- An upright shaft that takes power from a belt pulley and drives a worm wheel in oil.
- Datum: underside of the lower bearing, heights upwards.
- Lower bearing 6201: bore 12 mm, 0 to 10 mm. Upper bearing 6203: bore 17 mm, 78 to 90 mm.
- Wheel: bronze, module 2, 40 teeth, one start right-hand, axis 50 mm away at height 42 mm.
- Oil seal for a 17 mm shaft, 92.5 to 99.5 mm.
- Pulley: fixed half with 15 mm bore, shrunk on from height 101 mm and resting on a shoulder there. The sliding half, on a 15 mm plastic bush, works above it. Key 5 × 5 × 56 mm.
- Nothing may rise above 182 mm. Everything is fitted from above; what goes below the upper bearing passes a 34 mm bore.
- Load: 1.4 N m, 950 N along the shaft, up to 3,400 rpm.
- We have no thread grinder. 400 a year.

The wheel fixes module and centres: 50 − 40 = 10 mm leaves a worm of 20 mm pitch diameter. It is cut in one piece with the shaft, 40 mm long and 24 mm across, so it passes the 34 mm bore.

Steel sliding fast on bronze needs a hard, smooth flank. 16MnCr5 is turned, case-hardened and ground on its seats. The flanks are lapped and polished, as they cannot be ground.

The wheel's side force and the 950 N offset by 10 mm bend the shaft by about 12 N m. On the 14.8 mm neck that is 12 N m / 318 mm³ = 38 MPa.

Diameters step down towards the top, so each part slides over the next seat: 17.01 mm under the bearing, 16.95 under the seal, 15.03 for the shrunk pulley half and 14.82 where the other half slides. The step at 101 mm takes the belt's thrust. The shaft ends at 179 mm.

The model, in build123d:

```python
"""Worm shaft, upright along z. The underside of the lower bearing is at z = -215, so a height in the brief is z + 215."""

import math
from build123d import *

BEARING = {6001: (12, 28, 8), 6201: (12, 32, 10), 6202: (15, 35, 11), 6203: (17, 40, 12), 6906: (30, 47, 9)}
KEY = 5
KEY_SEAT = 3
out_z = -173
worm_module = 2
worm_pd = 20
worm_l = 40
worm_lead = math.pi * worm_module
worm_top_z = -137
worm_low_z = -215
worm_mouth_z = worm_low_z + BEARING[6201][2]
belt_z = -94
belt_w = 22
belt_r = (25, 58)
groove = 13
pulley_r = 60
pulley_rim = 2.5
pulley_bore = 15
fixed_hub = 6
long_key = 56
pressed_d, track_d, seated_d, sliding_d = 17.01, 16.95, 15.03, 14.82  # under the upper bearing, up to the shoulder, under the fixed cone (s6) and under the sliding cone
pulley_back = [belt_w / 2 + (pulley_r - r) * math.tan(math.radians(groove)) + pulley_rim for r in belt_r]  # from the belt's middle


def outline(points, plane=Plane.XY, r=0):
    with BuildSketch(plane) as sketch:
        with BuildLine():
            Polyline(*points, close=True)
        make_face()
        if r:
            fillet(sketch.vertices(), r)
    return sketch.sketch


def half(points):
    """A half section of (radius, z) points, to revolve about z."""
    return outline(points, Plane.XZ)


def keyseat(r, z0, z1):
    """A round-ended seat for a key, on the +x side of a shaft along z."""
    with BuildSketch(Plane.YZ.offset(r - KEY_SEAT)) as sketch:
        with Locations((0, (z0 + z1) / 2)):
            SlotOverall(z1 - z0, KEY, rotation=90)
    extrude(sketch.sketch, KEY, mode=Mode.SUBTRACT)


def thread_groove(r, deep, floor, flank, lead, crest=0.0):
    """One turn of a right-hand trapezoidal groove in a rod of radius r, or in a bore if deep is negative; it starts on +x at z = 0. A rod's crests are chamfered to the depth crest."""
    slope, mouth = math.tan(math.radians(flank)), r + math.copysign(0.2, deep)
    wide = floor / 2 + (abs(deep) - crest) * slope
    side = [(r - deep, floor / 2), *([(r - crest, wide), (mouth, wide + crest + 0.2)] if crest else [(mouth, wide + 0.2 * slope)])]
    section = half([*[(q, -z) for q, z in side], *side[::-1]])
    return Solid.sweep(section.face(), Wire([Edge.make_helix(lead, lead, r)]), is_frenet=True)


worm_tip, worm_root, worm_floor, worm_neck = worm_pd / 2 + worm_module, worm_pd / 2 - 1.25 * worm_module, 1.45, 7.4
worm_end, worm_key_z, worm_step_z = -36, -111, worm_top_z + BEARING[6203][2] + 0.5
worm_shoulder = belt_z - pulley_back[1] - fixed_hub


def worm_profile(grind=0.0):
    low, pressed, track, seated, sliding = [d / 2 + grind for d in (BEARING[6201][0] - 0.01, pressed_d, track_d, seated_d, sliding_d)]
    foot, head, deep = out_z - worm_l / 2, out_z + worm_l / 2, worm_tip - worm_neck
    return [(5.4, worm_low_z), (low, worm_low_z + low - 5.4), (low, worm_mouth_z), (worm_neck, worm_mouth_z), (worm_neck, foot), (worm_tip, foot + deep), (worm_tip, head - deep),
            (worm_neck, head), (worm_neck, head + 8), (10.5, head + 8), (10.5, worm_top_z), (pressed, worm_top_z), (pressed, worm_step_z), (track, worm_step_z),
            (track, worm_shoulder), (seated, worm_shoulder), (seated, belt_z), (sliding, belt_z), (sliding, worm_end + 6.5 - sliding), (6.5, worm_end)]


turn = thread_groove(worm_tip, worm_tip - worm_root, worm_floor, 20, worm_lead)
with BuildPart() as part:
    revolve(half([(0, worm_low_z), *worm_profile(), (0, worm_end)]), Axis.Z)
    with Locations(*[(0, 0, out_z + k * worm_lead) for k in range(-4, 4)]):
        add(turn, mode=Mode.SUBTRACT)
    keyseat(pulley_bore / 2, worm_key_z, worm_key_z + long_key)

result = part.part
```
